Right half of a toy spider's hollow abdomen, 60,000 a year, closed by hand against the left half at y 0. Datum: on the floor, 13 behind the front axle; x to the tail, z up, mm. Outside it is an egg, 53 x 51 x 41, centred at (27, 23), tail tilted 19 degrees down.

It holds, at (x, z):
- The drive's 8.2 thick tail, entering in front at z 20, with 2.4 pegs from y 4.2 to 7 at (8.4, 23.7) and (8.9, 17.1).
- A contact at x 12.5, z 24 to 27, which mustn't slide beyond y 5.3.
- A 1.5 x 16 pin at (33, 5.5), with 11 mm wheels out to y 5.4.
- A wet cell tray, 33 x 23 x 4.6, pulled out rearward; home at x 18, underside z 19.6. Its lower edges have rebates 1.4 wide and 1.1 high. Upside down it must not go home.
- A hatch above z 31, turning 70 degrees on 2.2 pins at (19.5, 41), ending at y 6.6. Hold it at both ends by its cam: radius 3.1, centred 2.5 under the hinge when shut.

The skin shows, so sink marks decide the inside. The half is moulded in ABS with a 1.2 mm wall; ribs start at 0.5 or 0.7 mm and the bosses are cored. Most of the inside stands out from the skin toward the seam, along the mould's pull.

Four bosses along the seam take the left half's pegs. Two more take the drive's pegs, and a fin stands beside the contact.

The tray runs between two rails. The lower one lies in its rebate and ends at y 10.3; the upper reaches in to 8.5. Upside down, the tray's full width rides up on the lower rail and then hits the upper one. Both flare at the door to catch a tray held crookedly.

A springy post about 20 mm long presses on the hatch's cam. It is two crossed ribs, each 4 mm wide, and the edge of one faces the cam. It is bent 0.4 mm with the hatch open or shut, which gives an estimated 0.8 N, and 1.1 mm in between, so the hatch snaps to either end.

A solid round post, about as springy, would be 3.1 mm thick where it meets the 1.2 mm wall, and the skin would show a sink mark over it. The ribs thicken only from 0.5 mm at the tip to 0.7 mm at the skin. They run all the way, as the mould pulls toward the seam and can't free a thinner foot under a solid post. With only 0.3 degrees of draft they need polished steel, and an ejector at the tip that also lets the air out. The tail pin's boss would mark the underside too if it were solid behind its hole; it is cored on down to the skin, about 1.2 mm wide, so the 1.5 mm pin still stops at the hole's end.

The part in CadQuery (millimetres):

```python
"""Right abdomen half."""

import math
import cadquery as cq

WALL, PLATE, DRAFT, SEAM = 1.2, 1.1, 0.7, 0.15
PLAY = 0.2  # running clearance, across
CRUSH = 0.1
GRIP = 0.04
PEG_D = 1.4
PEG_L = 2.8
LEAD_IN = 0.3
UP = cq.Vector(0, 0, 1)
OUT = cq.Vector(0, 1, 0)
WHEEL_R, AXLE_X, NOSE_DOWN = 8.5, -13, 5
FRONT = cq.Location((AXLE_X, 0, WHEEL_R), (0, 1, 0), -NOSE_DOWN)
CROWN_AT = (-4.5, 10)
BOX_OUT = 4.2
WAIST_D = 8.2
TAIL_X, TAIL_EARS, TAIL_EAR_R, TAIL_PEG_D = 22.6, 3.3, 2.3, 2.4
SHAFT_PLAY = 0.1
EGG, EGG_TAPER = (26.5, 25.5, 20.5), 0.07  # half length, width and height
EGG_PLACE = cq.Location((27, 0, 23), (0, 1, 0), 19)
RIB, RIB_DRAFT, BOSS_WALL = 0.7, 0.5, 0.8  # thin behind the smooth skin, against sink
SEAM_PEGS, SEAM_PEG_DEPTH = (35, 112, 171, 198), 2.4  # degrees round the seam, from the tail downward
HATCH_NOSE, HATCH_NECK, HATCH_Z, HATCH_ROUND = 10.8, 4.2, 31, 2.8
HATCH_FLARE = [(23, 4.2), (31, 5.8), (38, 10), (44, 15), (56, 16)]
HINGE, HINGE_D, HINGE_END, HATCH_OPENS = (19.5, 41), 2.2, 6.6, 70
HATCH_STOP, HATCH_REST = [(17.05, 33.4), (24, 32)], (36.6, 38.2, 7.5)  # a web across, which the nose meets; x, z, y of a ledge under each edge
DETENT_W, DETENT_RIB, DETENT_DRAFT = 4, 0.5, 0.3  # the springy post's two crossed ribs: width, thickness at the tip, and a slim draft against sink
DETENT_REACH = 6.5  # from the hinge to their crossing; drawn unbent, the near edge lies 0.4 into the cam
DETENT_WAY = cq.Vector(math.sin(math.radians(HATCH_OPENS / 2)), 0, -math.cos(math.radians(HATCH_OPENS / 2)))
DETENT_AT = cq.Vector(HINGE[0], -1, HINGE[1]) + DETENT_WAY * DETENT_REACH
DOOR_Y, DOOR_Z = 11.7, 14.5
RAIL_X, RAIL_LIP, RAIL_FLARE, BAFFLE_Z = (17, 43), 8.5, (3, 1.8), (14, 30.6)  # the flare's length and rise
TAIL_WHEEL_AT, TAIL_WHEEL_R, TAIL_PIN = (33, 5.5), 5.5, (1.5, 16)
TAIL_WHEEL_Y = (0.15, 5.4)
TRAY_AT = (18, 0, 19.6)
TRAY = (33, 23, 4.6)
KEEL_Y = 10.1
LAYER = 0.5
CONTACT_X, CONTACT_Y, CONTACT_W, STRIP, STRIP_R = 12.5, 3.2, 4, 0.2, 0.4
CLIP_W, CLIP_LEGS = 1.6, (6, 3.3)  # the contact's foot: width over its legs, and their lengths
CONTACT_ARM, CONTACT_TIP, CONTACT_BITE = (7.1, 21.5), (2.8, 31), 0.1  # length and slope; how far the nose is drawn into its tab
SLOPE = math.tan(math.radians(DRAFT))


def post(at, d, length, draft=DRAFT):
    """A round post of diameter d at its free end, thickening along Y."""
    return cq.Solid.makeCone(d / 2, d / 2 + length * math.tan(math.radians(draft)), length, cq.Vector(at), OUT)


def socket(at, d, depth):
    """What is cut for a pin: a round hole with a lead-in."""
    return (
        cq.Workplane("XY", origin=at)
        .polyline([(0, 0), (d / 2 + LEAD_IN / 2, 0), (d / 2, LEAD_IN), (d / 2, depth), (0, depth)])
        .close()
        .revolve(360, (0, 0, 0), (0, 1, 0))
    )


def peg_hole(at, d=PEG_D, depth=PEG_L + 0.3, tight=CRUSH):
    """What is cut for a peg: three flats that it crushes, like the ribs of a knurl, and three slacker ones between them."""
    slack = (
        cq.Workplane("ZX", origin=at)
        .transformed(rotate=(0, 0, 60))
        .polygon(3, 2 * (d + tight - CRUSH / 2))
        .extrude(depth)
    )
    return (
        cq.Workplane("ZX", origin=at)
        .polygon(3, 2 * (d - tight))
        .extrude(depth)
        .intersect(slack)
        .union(cq.Solid.makeCone((d + LEAD_IN) / 2, (d - LEAD_IN) / 2, 1.5 * LEAD_IN, cq.Vector(at), OUT))
    )


def rib(x, z, y, deep=26):
    """A drafted rib, or the cut for a window, that ends at y and widens along Y from there."""
    ends = [(y, 0), (y + deep, abs(deep) * SLOPE)]
    sections = [
        cq.Wire.makePolygon(
            [
                cq.Vector(x[0] - g, v, z[0] - g),
                cq.Vector(x[1] + g, v, z[0] - g),
                cq.Vector(x[1] + g, v, z[1] + g),
                cq.Vector(x[0] - g, v, z[1] + g),
            ],
            close=True,
        )
        for v, g in ends
    ]
    return cq.Solid.makeLoft(sections, True)


def web(points, y, thick=RIB, draft=RIB_DRAFT):
    """A thin rib along a line in the side view, whose edge lies at y; it thickens along Y toward the abdomen's skin."""
    line = [cq.Vector(x, 0, z) for x, z in points]
    normals = [(b - a).cross(OUT).normalized() for a, b in zip(line, line[1:])]
    mitres = [(u + v) * (1 / (1 + u.dot(v))) for u, v in zip([normals[0], *normals], [*normals, normals[-1]])]
    sections = []
    for deep in (0, EGG[1]):
        grown = deep * math.tan(math.radians(draft))
        ends = [
            line[0] + (line[0] - line[1]).normalized() * grown,
            *line[1:-1],
            line[-1] + (line[-1] - line[-2]).normalized() * grown,
        ]
        left, right = (
            [p + OUT * (y + deep) + m * (way * (thick / 2 + grown)) for p, m in zip(ends, mitres)]
            for way in (1, -1)
        )
        sections.append(cq.Wire.makePolygon([*left, *right[::-1]], close=True))
    return cq.Solid.makeLoft(sections, True)


def loop(points):
    edge = cq.Edge.makeSpline(points, periodic=True, parameters=list(range(len(points) + 1)))
    return cq.Wire.assembleEdges([edge])


def contact_z():
    """The height of the foot's top at which the nose bears on its tab."""
    (arm, fall), (_, rise), r = CONTACT_ARM, CONTACT_TIP, STRIP_R + STRIP / 2
    nose = -CLIP_LEGS[1] - arm * math.sin(math.radians(fall))
    centre = nose + r * math.cos(math.radians(rise - fall) / 2) / math.cos(math.radians(rise + fall) / 2)
    return TRAY_AT[2] + PLATE + LAYER - CONTACT_BITE - (centre - r - STRIP / 2)


TAIL_PEGS = [(TAIL_X, CROWN_AT[1] + way * TAIL_EARS) for way in (1, -1)]


def placed(location, x, y, z):
    return cq.Vector((location * cq.Location(cq.Vector(x, y, z))).toTuple()[0])


def egg_point(turn, lift=0, depth=0):
    """A point so deep under the skin: turn runs round the seam, lift from the seam to the flank."""
    a, b, c = (size - depth for size in EGG)
    along, across = math.cos(lift) * math.cos(turn), math.sin(lift)
    return placed(
        EGG_PLACE,
        a * (along - EGG_TAPER * across**2),
        b * across,
        -c * math.cos(lift) * math.sin(turn) * (1 - EGG_TAPER * along),
    )


def egg(depth=0):
    lifts = [math.radians(87) * (k / 10.5 - 1) for k in range(22)]
    return cq.Solid.makeLoft(
        [loop([egg_point(math.radians(105 + 22.5 * k), lift, depth) for k in range(16)]) for lift in lifts]
    )


def hatch_prism():
    """The hatch's outline seen from above, from its rear edge up."""
    above = (
        cq.Workplane("YZ")
        .polyline([(-1, HATCH_Z + 0.01 - SLOPE), (20, HATCH_Z + 0.01 + 20 * SLOPE), (20, 60), (-1, 60)])
        .close()
        .extrude(60)
    )
    return (
        cq.Workplane("XY")
        .moveTo(HATCH_NOSE, -1)
        .lineTo(HATCH_NOSE, HATCH_NECK - HATCH_ROUND)
        .tangentArcPoint((HATCH_NOSE + HATCH_ROUND, HATCH_NECK), relative=False)
        .lineTo(*HATCH_FLARE[0])
        .spline(HATCH_FLARE[1:-1], tangents=[(1, 0), (1, 0.8)], includeCurrent=True)
        .lineTo(*HATCH_FLARE[-1])
        .lineTo(HATCH_FLARE[-1][0], -1)
        .close()
        .extrude(60)
        .intersect(above)
    )


def abdomen_openings():
    """Hatch, tray door, waist and tail wheel well."""
    x, z = TAIL_WHEEL_AT
    door = rib((40, 80), (DOOR_Z, HATCH_Z + 1), DOOR_Y, -DOOR_Y - 1)
    waist = cq.Solid.makeCylinder(
        WAIST_D / 2 + SEAM, TAIL_X, cq.Vector(0, 0, CROWN_AT[1]), cq.Vector(1, 0, 0)
    ).moved(FRONT)
    well = rib(
        (x - TAIL_WHEEL_R - 0.3, x + TAIL_WHEEL_R + 0.3), (-25, z + 2), TAIL_WHEEL_Y[1] + PLAY, -TAIL_WHEEL_Y[1] - 1
    )
    return [hatch_prism(), door, waist, well]


def seam_pegs(depth=SEAM_PEG_DEPTH):
    return [egg_point(math.radians(turn), 0, depth) for turn in SEAM_PEGS]


def cored_boss(at, d, hole):
    """A thin-walled boss for a peg of diameter d; behind its hole it is cored on down to the skin."""
    core = post(at, d - 2 * CRUSH, EGG[1], -DRAFT)
    return cq.Workplane(obj=post(at, d + 2 * BOSS_WALL, EGG[1])).cut(hole).cut(core)


def tray_guides():
    """The lower rail runs in the tray's rebate; the upper one reaches further in, so that an upturned tray doesn't pass.
    Both flare toward the door, where baffles shut the room above and below them. A rib across ends the travel."""
    (start, end), (run, rise), guides = RAIL_X, RAIL_FLARE, []
    low, high = TRAY_AT[2] + PLATE - PLAY / 4 - RIB / 2, TRAY_AT[2] + TRAY[2] + PLAY + RIB / 2
    for z, way, lip, reach in ((low, -1, KEEL_Y + PLAY, BAFFLE_Z[0]), (high, 1, RAIL_LIP, BAFFLE_Z[1])):
        guides += [
            web([(start, z), (end, z), (end + run, z + way * rise)], lip),
            web([(end - 2, z), (end - 2, reach)], lip + 0.1),
        ]
    stop = TRAY_AT[0] - PLAY / 4 - RIB / 2
    return [*guides, web([(stop, low - PLATE), (stop, high)], RAIL_LIP - 0.5)]


def joined(parts):
    body = cq.Workplane(obj=parts[0])
    for part in parts[1:]:
        body = body.union(part)
    return body


wheel_at = cq.Vector(TAIL_WHEEL_AT[0], TAIL_WHEEL_Y[1] + PLAY, TAIL_WHEEL_AT[1])
hinge_at = cq.Vector(HINGE[0], HATCH_NECK, HINGE[1])
ears = [placed(FRONT, x, BOX_OUT, z) for x, z in TAIL_PEGS]
lining = egg(WALL / 2)

parts = tray_guides()
# the hatch's hinge, stop and rest
parts += [
    cored_boss(hinge_at, HINGE_D + PLAY, socket(hinge_at, HINGE_D + PLAY, HINGE_END + PLAY - HATCH_NECK)),
    web([(HINGE[0], HINGE[1] + HINGE_D - BOSS_WALL), (HINGE[0], HINGE[1] + 6)], HATCH_NECK + 0.1),
    web(HATCH_STOP, 0),
    rib((HATCH_REST[0] - RIB, HATCH_REST[0]), (HATCH_REST[1] - 3, HATCH_REST[1]), HATCH_REST[2]),
]
# bosses for the gearbox's tail and the tail pin, the contact's fin, and the seam's bosses; the tail pin's hole is cut last, over its boss's core
parts += [cored_boss(at, TAIL_PEG_D, socket(at, TAIL_PEG_D - GRIP, PEG_L + PLAY / 2)) for at in ears]
parts += [
    cq.Workplane(obj=post(wheel_at, TAIL_PIN[0] + 2 * BOSS_WALL, EGG[1])).cut(
        post(wheel_at, TAIL_PIN[0] - 2 * CRUSH, EGG[1], -DRAFT)
    ),
    web(
        [(ears[0].x + TAIL_EAR_R - BOSS_WALL, ears[0].z + RIB), (CONTACT_X + CLIP_W, contact_z() - WALL)],
        CONTACT_Y + CONTACT_W / 2 + PLAY / 2,
    ),
]
parts += [cored_boss(at, PEG_D, peg_hole(at)) for at in seam_pegs()]
inside = joined(parts).intersect(lining)

half = (
    cq.Workplane(obj=egg())
    .cut(egg(WALL))
    .intersect(cq.Workplane("XY").box(200, 100, 200, centered=(True, False, True)))
)
for opening in abdomen_openings():
    half = half.cut(opening)
half = half.union(inside).cut(
    socket(wheel_at, TAIL_PIN[0] + SHAFT_PLAY / 2, (TAIL_PIN[1] + PLAY) / 2 - wheel_at.y)
)

# the springy post for the hatch's cam: one rib's edge faces the cam, the other rib steadies it
crossed = []
for way in (DETENT_WAY, DETENT_WAY.cross(OUT)):
    ends = (DETENT_AT - way * (DETENT_W / 2), DETENT_AT + way * (DETENT_W / 2))
    crossed.append(web([(p.x, p.z) for p in ends], DETENT_AT.y, DETENT_RIB, DETENT_DRAFT))
detent = joined(crossed).intersect(lining)

result = half.union(detent)
```
